One pin links a drone's leg to the rod that raises it. The leg has a nylon fork, 20 mm wide over its outer faces, with a 7.5 mm slot in the middle and 4.2 mm holes. The rod's eye is 7 mm thick, with a 4 mm hole. As the leg swings, the rod turns about 4 degrees against the fork. A hard landing loads the rod with 530 N. Depots must be able to take the pin out with hand tools and use it again, and it lives outdoors. 200 a year are needed.

A headed pin with a clip can be removed and refitted, which a pressed or riveted one can't. I turn it from 303 stainless, which resists weather and machines easily.

The shank is 3.96 mm, free to turn in the rod's hole. In double shear 530 N gives 22 MPa. Bending matters more. If the fork carried the pin evenly over its width, the stress would be about 220 MPa, close to the yield of soft 303. The nylon bears mostly beside the slot, which shortens the lever, but this is a point for the landing test.

The head is 6.5 mm across and 1.2 mm thick. The groove starts 20.4 mm below it, which leaves 0.4 mm of end play on the fork. It is 3.2 mm in diameter and 0.65 mm wide, for a standard DIN 6799 clip. The far end is chamfered to find the holes.

CAD program (OpenSCAD, mm):

```openscad
// Rod pin.

$fn = 96;

BREAK = 0.3;
RUN = 0.04;
LUG_W = 20;
ROD_PIN = 4;
PIN_HEAD = [6.5, 1.2];
PIN_GROOVE = [3.2, 0.65];
PIN_GRIP = LUG_W + 0.4;
PIN_L = LUG_W + 2.6;

module pin() {
    r = (ROD_PIN - RUN) / 2;
    difference() {
        rotate_extrude()
            polygon([
                [0, -PIN_L],
                [r - BREAK, -PIN_L],
                [r, -PIN_L + BREAK],
                [r, 0],
                [PIN_HEAD[0] / 2, 0],
                [PIN_HEAD[0] / 2, PIN_HEAD[1]],
                [0, PIN_HEAD[1]]
            ]);
        // groove for a DIN 6799 clip
        translate([0, 0, -PIN_GRIP - PIN_GROOVE[1]])
            rotate_extrude()
                translate([PIN_GROOVE[0] / 2, 0])
                    square([ROD_PIN - PIN_GROOVE[0] / 2, PIN_GROOVE[1]]);
    }
}

pin();
```
